Datum: floor below the middle of the drive axle; x sideways, y rearward, z up (mm).
- Visible cover for the front and flanks of an indoor robot's base; 100 a year.
- Fixing tabs with M4 threads at y −205 and 119, z 116, each side; their faces are 186 out and lean in 3°.
- A rear cover begins at y 129. A bumper's top lies at z 33.
- Lidar, 50 square, at y −178, up to z 280. It scans at z 257, except the quarter behind it.
- Behind the lidar stands a block 51 wide, from y −152.5 to −137.5, up to z 265.
- Uprights, 20 × 40, at x ±145, y 108. Foam tape, 1.5 thick, covers their front, outer and rear faces from z 244 to 265.
- Two sonars with 22 threads, x ±75, z 224, facing ahead, up to 15° upward.
- The body above has its floor at z 267 and walls 155 out. Water running down them must drain outside.
- Inside, castors sweep to x ±188, below z 75.
- It slides on from the front, past lidar and uprights.

A visible skin this large, at 100 a year, suits vacuum forming: ABS with a mean wall of 3.6 mm, routed and drilled. The draw stretches the sheet to about 2.4 times its area, so it must start about 9 mm thick. The flanks have 3° of draft, to lie on the tabs, and the front 10°. Corners are R45, and the top edge R10.

The deck lies at z 248. That leaves a 19 mm slot under the body, with the lidar's plane in its middle.

A rim rises 17 mm from the deck, 148 mm out, so it stands about 7 mm inside the body's walls and their drips land outside it. The rim does cross the scan height, so its front is a 45° prow that stays in the quarter the lidar doesn't see.

Inside the rim the deck is open, and a slot 52 mm wide goes on through the prow to y −204, so the lidar can pass as the cover slides on. Slots for the uprights run out to the rear edge, with 1 mm of clearance. All three slots break the rim: the block behind the lidar closes it at the prow, and the foam tape, squeezed to 1 mm, at the uprights. Two 22.5 mm holes take the sonars, and four 4.5 mm holes the fixing screws.

CAD program (build123d, mm):

```python
"""Front cover."""

import math
from build123d import *

CLEAR = {2: 2.4, 2.5: 2.9, 3: 3.4, 4: 4.5, 5: 5.5, 6: 6.6}
PANEL_HOLE = 22.5
DRAFT = 3
BASE_W, BASE_L, HEM_Z, BASE_TOP, BASE_WALL, END_DRAFT = 388, 564, 34, 248, 3.6, 10
BASE_R, BASE_EDGE, SEAM = 45, 10, 1
UPSTAND_X, UPSTAND_Y, UPSTAND_TOP, UPSTAND_R, UPSTAND_FOOT, UPSTAND_DRAFT = 148, (-172, 231), 265, 24, 2.5, 5
DECK_CUT_R = 4
SONAR_X = 75
SONAR_Z = 224
DOCK_Z = 125
DOCK_X = 46
DOCK_PITCH = 56
DOCK_EYE_Z = 185
COVER_SCREW_Y = ((-205, 119), (145, 205))
COVER_SCREW_Z = 116
PLATE_Z = 205
PLATE_T = 5
LIDAR_Y = -178
LIDAR_W = 50
DROP_EARS = 28
DROP_SPLAY = 30
DROP_X = 100
DROP_REAR_Z = 165
HOLDER_SCREW_Y = 21
BAR_W = 20
BAR_D = 40
UPRIGHT_X = 145
UPRIGHT_Y = 108
BODY_Z = 268


def sin(a):
    return math.sin(math.radians(a))


def cos(a):
    return math.cos(math.radians(a))


def tan(a):
    return math.tan(math.radians(a))


PLATE_TOP = PLATE_Z + PLATE_T
FRAME_Y = UPRIGHT_Y + BAR_D / 2
COVER_SEAM_Y = FRAME_Y + SEAM / 2
UP = (0, 0, 1)
DOWN = (0, 0, -1)
BOTH = (1, -1)
BELOW = (Align.CENTER, Align.CENTER, Align.MAX)


def facing(way, *points):
    """Places on a face, each with its z axis pointing out of the work."""
    return [Plane(p, z_dir=way).location for p in points]


def raised(places, height):
    return [p * Pos(0, 0, height) for p in places]


def within(frames, places):
    return [f * p for f in (frames if isinstance(frames, list) else [frames]) for p in places]


def base_side(z, inset=0):
    """Half of the base's width at a height, so far inside its skin."""
    return BASE_W / 2 - (z - HEM_Z) * tan(DRAFT) - inset / cos(DRAFT)


def base_end(z, inset=0):
    """Half of its length."""
    return BASE_L / 2 - (z - HEM_Z) * tan(END_DRAFT) - inset / cos(END_DRAFT)


def on_base_end(way, x, z):
    return Plane((x, way * base_end(z), z), x_dir=(-way, 0, 0), z_dir=(0, way * cos(END_DRAFT), sin(END_DRAFT))).location


ON_DOCK = on_base_end(1, 0, DOCK_Z)
ON_DOCK_EYE = on_base_end(1, 0, DOCK_EYE_Z)
REAR_WINDOWS = [on_base_end(1, s * DROP_X, DROP_REAR_Z) for s in BOTH]
REAR_HOLDERS = [at * Pos(0, 0, -BASE_WALL) * Rot(0, 180, 0) * Rot(0, 0, s * DROP_SPLAY) for s, at in zip(BOTH, REAR_WINDOWS)]
ON_SONARS = [on_base_end(way, s * SONAR_X, SONAR_Z) for way in (-1, 1) for s in BOTH]
HOLDER_HOLES = facing(DOWN, *[(s * DROP_EARS / 2, HOLDER_SCREW_Y, 0) for s in BOTH])
REAR_HOLDER_HOLES = within(REAR_HOLDERS, raised(HOLDER_HOLES, BASE_WALL))
COVER_HOLES = [Plane((s * base_side(COVER_SCREW_Z), y, COVER_SCREW_Z), z_dir=(s * cos(DRAFT), 0, sin(DRAFT))).location for row in COVER_SCREW_Y for s in BOTH for y in row]
DOCK_HOLES = facing(UP, *[(s * DOCK_X + t * DOCK_PITCH / 2, 0, 0) for s in BOTH for t in BOTH])


def bore(places, d, depth):
    with Locations(*places):
        Cylinder(d / 2, depth, align=BELOW, mode=Mode.SUBTRACT)


def pierce(places, d, depth):
    """A hole that also starts clear of the face."""
    bore(raised(places, 1), d, depth + 2)


def rounded(w, h, r, plane=Plane.XY):
    with BuildSketch(plane) as outline:
        RectangleRounded(w, h, r)
    return outline.sketch


def base_form(inset, z0):
    """The base's skin from the height z0 up, or a surface so far inside it."""
    with BuildPart() as form:
        loft([rounded(2 * base_side(z, inset), 2 * base_end(z, inset), BASE_R - inset, Plane.XY.offset(z)) for z in (z0, BASE_TOP - inset)], ruled=True)
        fillet(form.edges().group_by(Axis.Z)[-1], BASE_EDGE - inset)
    return form.part


def upstand_plan(z, inset):
    """Its prow stays inside the 90 degrees behind the lidar, which that doesn't scan."""
    inset = inset / cos(UPSTAND_DRAFT) + (z - BASE_TOP) * tan(UPSTAND_DRAFT)
    x, prow, rear = UPSTAND_X - inset, UPSTAND_Y[0] + inset / cos(45), UPSTAND_Y[1] - inset
    with BuildSketch(Plane.XY.offset(z)) as plan:
        Polygon((0, prow), (x, prow + x), (x, rear), (-x, rear), (-x, prow + x), align=None)
        fillet(plan.vertices(), UPSTAND_R - inset)
    return plan.sketch


def cover_form(inset, z0):
    """The base with the upstand of its deck, which stands inside the body's walls, so that what runs down them drains outward."""
    deck = BASE_TOP - inset
    with BuildPart() as form:
        add(base_form(inset, z0))
        loft([upstand_plan(z, inset) for z in (deck, UPSTAND_TOP + BASE_EDGE)], ruled=True)
        fillet(form.faces().filter_by(Axis.Z).sort_by(Axis.Z)[1].inner_wires()[0].edges(), UPSTAND_FOOT + inset)
    return form.part


def deck_cuts():
    """Round the lidar and both uprights, and half as long again to the rear, for the front cover slides in from the front."""
    passed = [(0, LIDAR_Y, LIDAR_W, LIDAR_W), *[(s * UPRIGHT_X, UPRIGHT_Y, BAR_W, BAR_D) for s in BOTH]]
    return [rounded(w + 2 * SEAM, 1.5 * d + 2 * SEAM, DECK_CUT_R, Plane((x, y + d / 4, BODY_Z))) for x, y, w, d in passed]


def cover_holes(way):
    """The places of a cover's holes, by diameter."""
    holes = {PANEL_HOLE: ON_SONARS + REAR_WINDOWS + [ON_DOCK_EYE], CLEAR[4]: COVER_HOLES + within(ON_DOCK, DOCK_HOLES), CLEAR[3]: REAR_HOLDER_HOLES}
    return {d: own for d, places in holes.items() if (own := [p for p in places if (p.position.Y - COVER_SEAM_Y) * way > 0])}


way = -1

with BuildPart() as cover:
    add(cover_form(0, HEM_Z))
    add(cover_form(BASE_WALL, HEM_Z - 5), mode=Mode.SUBTRACT)
    split(bisect_by=Plane.XY.offset(UPSTAND_TOP), keep=Keep.BOTTOM)
    split(bisect_by=Plane((0, COVER_SEAM_Y + way * SEAM / 2, 0), z_dir=(0, way, 0)))  # leaves a 1 mm seam between the front and rear covers
    if way < 0:
        for cut in deck_cuts():
            extrude(cut, PLATE_TOP - BODY_Z, mode=Mode.SUBTRACT)
    for d, places in cover_holes(way).items():
        pierce(places, d, BASE_WALL)

result = cover.part
```
